This part closes the stern of a plastic underwater hull at 3.1 MPa, carries the electronics tray and passes about 70 W from a power converter into the water. It enters a Ø131 bore and seats on the hull's end face, where M5 threads lie on a 74.5 mm radius at −30°, 18°, 66°, 114°, 162° and 210° from starboard. Behind it, on an axis 16 mm below the hull's, sits a camera dome of Ø86 inside, with a face O-ring of 94 × 1.78 and a Ø125 clamp ring on six M3 screws at 58.5 mm radius; 42 mm ahead of the end face the tray's wall takes four M3 screws at 59 mm radius, at 0°, 60°, 120° and 180° from starboard, and the converter's heat bridge two M4 at 60 mm, at 235° and 305°, for 40 vehicles a year.

Heat has no other good way out of a plastic hull, so I choose 6061 aluminium, turned from bar, then milled and painted. The Ø130.8 spigot has two O-ring grooves and an 11.4 mm wall that takes the tray's and the bridge's threads.

A 10 mm web carries the dome. Above the lowered window it overhangs 27 mm, so its bending must be proved in a pressure test. The Ø86 window also cuts into the spigot's lower wall and leaves 3.7 mm under the O-ring grooves.

The rim, a 3 mm skirt and the open back put more than 200 cm² in the water. Three M5 threads in the flange let screws push the ring out against the grip of its O-rings.

CAD program (CadQuery, mm):

```python
"""Rear ring. Closes the stern and carries the tray; its rim, skirt and back stand in open water and give off the converters' heat.

The origin lies on the hull's axis, 476 ahead of the hull's end face; x runs aft, y to starboard and z up."""

import math
import cadquery as cq

COARSE = {3: 0.5, 4: 0.7}
AFT = 1
AHEAD = -1


def polar(r, angle):
    return r * math.cos(math.radians(angle)), r * math.sin(math.radians(angle))


HULL_R = 80
HULL_X1 = 476
HULL_BORE_R = 65.5
LAND_R = 83
BIG_GLAND = 2.8
BIG_GROOVE = 4.8
GLAND = 1.4
GROOVE = 2.4
RING_X0, RING_WEB_X, RING_X1 = 434, 475, 485
RING_BORE_R, RING_SEAL_X = 54, (458, 466)
STERN_X, SKIRT_T = 496, 3
REAR_DOME_R = 48
REAR_DOME_WALL = 5
REAR_SEAL_R = 47
REAR_DOME_Z = -16
DOME_SCREWS = [polar(58.5, a) for a in range(0, 360, 60)]  # about the dome's axis
RING_SCREW_R = 74.5
RING_SCREWS = [polar(RING_SCREW_R, a) for a in range(-30, 211, 48)]
JACK_HOLES = [polar(RING_SCREW_R, a) for a in (-14, 90, 194)]  # M5 x 35 screws in them push the ring out until both O-rings are free
BULKHEAD_SCREWS = [polar(59, a) for a in range(0, 181, 60)]
BRIDGE_SCREWS = [polar(60, a) for a in (235, 305)]


def across(x, z=0):
    """A workplane across the hull's axis: local x to starboard, local y up."""
    return cq.Workplane("YZ", origin=(x, 0, z))


def tapped(body, x, along, spots, d, screw):
    """Blind threads for screws that go in so far."""
    r, core_r = d / 2, (d - COARSE[d]) / 2
    thread, depth = screw + 1.5 * COARSE[d], screw + 3.2 * COARSE[d]
    tip = depth + core_r * math.tan(math.radians(31))
    profile = [(0, 0), (0, r), (thread, r), (thread, core_r), (depth, core_r), (tip, 0)]
    tool = (
        cq.Workplane("XY")
        .polyline([(x + along * a, b) for a, b in profile])
        .close()
        .revolve(360, (0, 0, 0), (1, 0, 0))
    )
    for y, z in spots:
        body = body.cut(tool.translate((0, y, z)))
    return body


RING_SPIGOT_R, WINDOW_R = HULL_BORE_R - 0.1, REAR_DOME_R - REAR_DOME_WALL
RIM_FILLET = 1.5

ring = (
    cq.Workplane("XY")
    .moveTo(RING_X0, RING_BORE_R)
    .lineTo(RING_X0, RING_SPIGOT_R - 1)
    .lineTo(RING_X0 + 2.5, RING_SPIGOT_R)
    .lineTo(HULL_X1, RING_SPIGOT_R)
    .lineTo(HULL_X1, LAND_R)
    .lineTo(STERN_X - RIM_FILLET, LAND_R)
    .tangentArcPoint((STERN_X, LAND_R - RIM_FILLET), relative=False)
    .lineTo(STERN_X, LAND_R - SKIRT_T + 0.5)
    .lineTo(STERN_X - 0.5, LAND_R - SKIRT_T)
    .lineTo(RING_X1, LAND_R - SKIRT_T)
    .lineTo(RING_X1, 0)
    .lineTo(RING_WEB_X, 0)
    .lineTo(RING_WEB_X, RING_BORE_R)
    .close()
    .revolve(360, (0, 0, 0), (1, 0, 0))
)

ring = ring.cut(across(RING_X0, REAR_DOME_Z).circle(WINDOW_R).extrude(RING_X1 - RING_X0))

for x in RING_SEAL_X:
    ring = ring.cut(across(x).circle(HULL_R).circle(HULL_BORE_R - BIG_GLAND).extrude(BIG_GROOVE))
ring = ring.cut(across(RING_X1, REAR_DOME_Z).circle(REAR_SEAL_R + GROOVE).circle(REAR_SEAL_R).extrude(-GLAND))

for spots, d in ((RING_SCREWS, 5.5), (JACK_HOLES, 5)):
    ring = ring.cut(across(RING_X1).pushPoints(spots).circle(d / 2).extrude(-(RING_X1 - HULL_X1 + 0.5)))

ring = tapped(ring, RING_X1, AHEAD, [(y, REAR_DOME_Z + z) for y, z in DOME_SCREWS], 3, 5)
ring = tapped(ring, RING_X0, AFT, BULKHEAD_SCREWS, 3, 7)
ring = tapped(ring, RING_X0, AFT, BRIDGE_SCREWS, 4, 8)

result = ring
```
